Round the spinning rotor of a bench centrifuge, this part forms the chamber, keeps 30 ml of spilt sample off the motor, and helps to contain a burst rotor at 12,000 rpm. It stands on three hollow posts, evenly spaced at 55 mm radius, with 2.9 x 9.5 mm tapping screws up through their 2.5 mm ends; above their tops, a 42 mm motor passes up through it to 29 mm, under a cap with a 60 mm bore whose edge hangs at 14.5 mm, and studs round the motor end at 3 mm. The rotor's radius is 68 mm, at corners that turn 59 to 64 mm up, the housing's opening is 160 mm wide, and the lid's ring wall, 156.6 mm in mean diameter, comes down to 55.2 mm to squeeze a 5 mm foam gasket by 1.8 mm, but at the rear about a sixth of it ends at 58.1 mm to let the air out. An M4 temperature probe goes through the floor 54 mm from the axis, cooling air rises past the motor, surfaces are wiped with 70% ethanol, and 4,000 are needed a year.

A neck round the motor rises 6 mm above the floor. Below its edge the bowl holds about 70 ml, more than twice the 30 ml spill. The neck's 50 mm bore leaves 4 mm round the motor for air. The cap's bore leaves 3 mm round the 54 mm neck, which limits the sway, and the cap's edge hangs 3 mm below the neck's top, so drips land outside it.

It is moulded in ABS with 2.5 mm main walls, which brings neck, flange and screw bosses in one piece. The wall widens upward by 2.5 mm in radius, so it leaves the core easily, and clears the rotor by 5 mm at the top.

The flange carries the gasket. Inside it the rim rises 6.5 mm, holds the gasket in place and overlaps the lid's wall by 3.3 mm against splashes, but by only 0.4 mm at the air outlet. The three bosses hang under the floor, and their pilot holes stop short of the chamber. Whether 2.5 mm of ABS contains a burst rotor has to be tested. The rotor's corners turn just above the rim, which ends at 58.5 mm, so the lid has to be tested with the bowl.

The part in CadQuery (millimetres):

```python
"""Bowl. The rotor's axis is z, and the posts' tops lie at z = 38.5."""

import math
import cadquery as cq

WALL = 2.5
DRAFT = 1
PLAY = 0.2
BOSS_D = 6.4
PILOT_D = 2.3
PILOT_L = 9
AXIS_Y, OPENING_R = 38, 80
BOWL_R, BOWL_TOP, BOWL_Z, BOWL_LEAN, BOWL_CORNER = 76, 97, 47.5, 2.5, 14
FLANGE_Z = 90.5
NECK_R, NECK_Z = 25, 56  # keeps spills out of the base
BOWL_POST_R = 55
PROBE = (23, AXIS_Y - 49)


def lean(height, angle=DRAFT):
    return height * math.tan(math.radians(angle))


def turned(*points):
    """A profile of (radius, height) revolved about z."""
    return cq.Workplane("XZ").polyline(points).close().revolve(360, (0, 0, 0), (0, 1, 0))


def screw_boss():
    """Its seat lies on z = 0, its root above."""
    root = PILOT_L + 0.5
    return turned((PILOT_D / 2, 0), (BOSS_D / 2, 0), (BOSS_D / 2 + lean(root), root), (0, root), (0, PILOT_L), (PILOT_D / 2, PILOT_L))


def post(diameter, top, bottom):
    return turned((0, bottom), (diameter / 2 + lean(top - bottom), bottom), (diameter / 2, top), (0, top))


def bowl_body(inset=0):
    return (
        turned((0, BOWL_Z + inset), (BOWL_R - BOWL_LEAN - inset, BOWL_Z + inset), (BOWL_R - inset, BOWL_TOP), (0, BOWL_TOP))
        .edges("<Z")
        .fillet(BOWL_CORNER - inset)
    )


under, edge = FLANGE_Z - 2, OPENING_R - PLAY
flange = turned((0, under), (edge, under), (edge, FLANGE_Z), (BOWL_R + 0.1, FLANGE_Z), (BOWL_R, BOWL_TOP), (0, BOWL_TOP))

boss = screw_boss().val()
bosses = (
    cq.Workplane("XY", origin=(0, 0, BOWL_Z - PILOT_L))
    .polarArray(BOWL_POST_R, 90, 360, 3)
    .eachpoint(lambda loc: boss.moved(loc), True)
)
probe_hole = cq.Workplane("XY", origin=(PROBE[0], PROBE[1] - AXIS_Y, BOWL_Z)).circle(2.1).extrude(WALL)

bowl = (
    bowl_body()
    .union(flange)
    .cut(bowl_body(WALL))
    .edges(">Z")
    .fillet(0.8)
    .union(post(2 * NECK_R + 4, NECK_Z, BOWL_Z + 1))
    .cut(post(2 * NECK_R, NECK_Z, BOWL_Z))
    .union(bosses)
    .cut(probe_hole)
)

result = bowl
```
